This shaft joins a gear to a propeller in a toy quadcopter. It turns at up to 6,700 rpm, carries 6.6 mN m at peak and is pulled upward with 0.55 N. Lawns are wet, so it mustn't rust.

Heights are from the floor:
- A stop pip under the shaft, top at 46.7 mm. Leave 0.3 mm above it.
- Gear hub from 47.8 to 51.2 mm, bore 2.02 mm. It must neither slip nor let the shaft pull up through it.
- A loose washer on the hub, bore 2.2 mm.
- Two plain bearings, bore 2.08 mm, at 51.7 to 55 and 73.5 to 76.8 mm.
- Propeller bore 2.1 mm, closed at 85 mm, with a flat 0.73 mm from the axis over its top 3.3 mm. A 1.2 mm screw crosses it at 80.2 mm, square to that flat.

The gear goes on from the top. Quantity: 400,000 a year.

At 400,000 a year a plain pin with a head is a cold heading job. I use stainless 304 wire, which stands up to wet grass.

The shaft is 38 mm long, from 47 to 85 mm, so it ends against the closed propeller bore. The head, 3.2 mm wide and 0.8 mm thick, sits under the gear's hub and carries the lift, so the press fit only has to pass torque.

Above the head the seat stays as headed, 2.06 mm before its knurl, for 0.04 mm of interference in the gear. Everything above is ground to 2 mm. The gear therefore slides freely down the shank and grips only at the end, and the bearings get a smooth surface with 0.08 mm of clearance.

At the top a flat lies 0.7 mm from the axis for 3.5 mm. It turns the propeller to the right angle, so its screw meets the 1.25 mm cross hole. A 0.35 mm chamfer leads the parts on.

The part in CadQuery (millimetres):

```python
"""Rotor shaft. Cold headed. The main gear slides down the ground shank and is pressed on the knurled seat, which is drawn plain, before its knurl.
The underside of the head lies on z = 0, which is 47 mm above the floor."""

import cadquery as cq

MOTOR_Z = 53.5
SHAFT_D, SHAFT_L, SHAFT_Z, SHAFT_HEAD = 2, 38, 47, (3.2, 0.8)
SEAT_D = 2.06
SHAFT_FLAT, FLAT_L = 0.7, 3.5  # clocks the propeller: from the axis, and from the shaft's end
WASHER = (2.2, 5, 0.3)  # ISO 7089 M2, greased: takes the lift between gear and lower bush
BUSH_FLANGE = (5.2, 0.8)
END_FLOAT = 0.2
CARRIER_Z = MOTOR_Z - 1
GEAR_HUB = (SHAFT_Z + SHAFT_HEAD[1], CARRIER_Z - BUSH_FLANGE[1] - END_FLOAT - WASHER[2])
PROP_SCREW_D = 1.2
PROP_SCREW_Z = 80.2

SHAFT_CHAMFER, SHAFT_HOLE = 0.35, PROP_SCREW_D + 0.05

shaft = (
    cq.Workplane("XY")
    .circle(SHAFT_HEAD[0] / 2)
    .extrude(SHAFT_HEAD[1])
    .union(cq.Workplane("XY").circle(SEAT_D / 2).extrude(GEAR_HUB[1] - SHAFT_Z))
    .union(cq.Workplane("XY").circle(SHAFT_D / 2).extrude(SHAFT_L))
    .faces(">Z")
    .edges()
    .chamfer(SHAFT_CHAMFER)
)
flat = (
    cq.Workplane("XY")
    .box(SHAFT_D, SHAFT_D, FLAT_L, centered=(True, False, False))
    .translate((0, SHAFT_FLAT, SHAFT_L - FLAT_L))
)
screw_hole = (
    cq.Workplane("XZ", origin=(0, 0, PROP_SCREW_Z - SHAFT_Z))
    .circle(SHAFT_HOLE / 2)
    .extrude(SHAFT_D, both=True)
)

result = shaft.cut(flat).cut(screw_hole)
```
